- Closes the valve bore of a jack's iron pump body and limits how far the outlet ball can lift.
- Datum: the machined face round the bore's mouth, at the bottom of a 15 mm counterbore. Depths run down from it.
- Bore: 9 mm, tapped M10 × 1 to a depth of 12 mm.
- Ball: 8 mm in diameter, its top at 20.25 mm when seated. It may lift 1.5 mm and no more.
- A 3.7 mm oil hole leaves the bore's side, centred at 18 mm. Oil must reach it freely.
- Pressure: up to 81 MPa, held for as long as a car is up. No leak is allowed.
- The plug must come out for cleaning.
- 100,000 a year.

The lift limit gives the length: 20.25 − 1.5 = 18.75 mm, where the plug's stem ends. The stem passes in front of the oil hole, so it is only 5 mm thick and leaves a 2 mm ring of free bore around it. The threaded part stops at 10 mm, above the hole.

A thread doesn't seal 81 MPa, so the 14 mm head presses a 1.5 mm copper washer on the machined face. For the head to seat, the thread must end early: it runs into a relief, 8.5 mm in diameter and 2 mm wide. Oil pushes with 81 × 82 mm² = 6.6 kN, which makes 117 MPa in the relief, before tightening.

The head is round, to fit the counterbore. A key turns it from above, in a 6 mm hexagon socket, 4 mm deep.

The shape suits cold heading in 23MnB4, socket included, with thread and relief rolled. It is then hardened to 32 HRC and zinc plated.

CAD program (CadQuery, mm):

```python
"""Check plug."""

from math import sqrt
import cadquery as cq

POINT = 0.3  # a drill's point, in diameters
WASHER_T = 1.5
PLUG_L = 10
PLUG_RELIEF = (8.5, -0.8, 2)  # root, place, width: the check plug's thread ends in it, so that the head seats on its washer
BALL = {"Outlet": 8}  # each sits on its hole's edge, coined by a blow on the ball
CHECK_LIFT = 1.5
PLUG_KEY = (6, 4)
OIL_WAYS = {"checks": [(9, 26), (6, 34.5), (3.2, 39)]}


def seat(name, step, ball=0):
    """Depth of the edge where a drill's point meets the next hole, or of the centre of a ball on it."""
    (d, depth), (small, _) = OIL_WAYS[name][step:step + 2]
    return depth + POINT * (d - small) - (sqrt(ball**2 - small**2) / 2 if ball else 0)


OUTLET = seat("checks", 0, BALL["Outlet"])


def turned(profile):
    """A solid about z through (diameter, z), closed along its axis."""
    points = [(0, profile[0][1]), *[(d / 2, z) for d, z in profile], (0, profile[-1][1])]
    return cq.Workplane("XZ").polyline(points).close().revolve(360, (0, 0, 0), (0, 1, 0))


def groove(d, root, z, width):
    return [(d, z), (root, z), (root, z + width), (d, z + width)]


def tip(d, z, c):
    """A chamfered end of a profile; c is negative at its lower end."""
    return [(d, z - c), (d - 2 * abs(c), z)][::1 if c > 0 else -1]


CHECK_PLUG = [*tip(5, BALL["Outlet"] / 2 + CHECK_LIFT - OUTLET, -0.5), (5, -PLUG_L - 1), *tip(10, -PLUG_L, -0.5),
              *groove(10, *PLUG_RELIEF), (10, WASHER_T), (14, WASHER_T), *tip(14, WASHER_T + 6, 0.5)]


def socketed(profile, key, depth):
    socket = (
        cq.Workplane("XY", origin=(0, 0, profile[-1][1]))
        .polygon(6, 2 * key / sqrt(3))
        .extrude(-depth)
    )
    return turned(profile).cut(socket)


result = socketed(CHECK_PLUG, *PLUG_KEY)
```
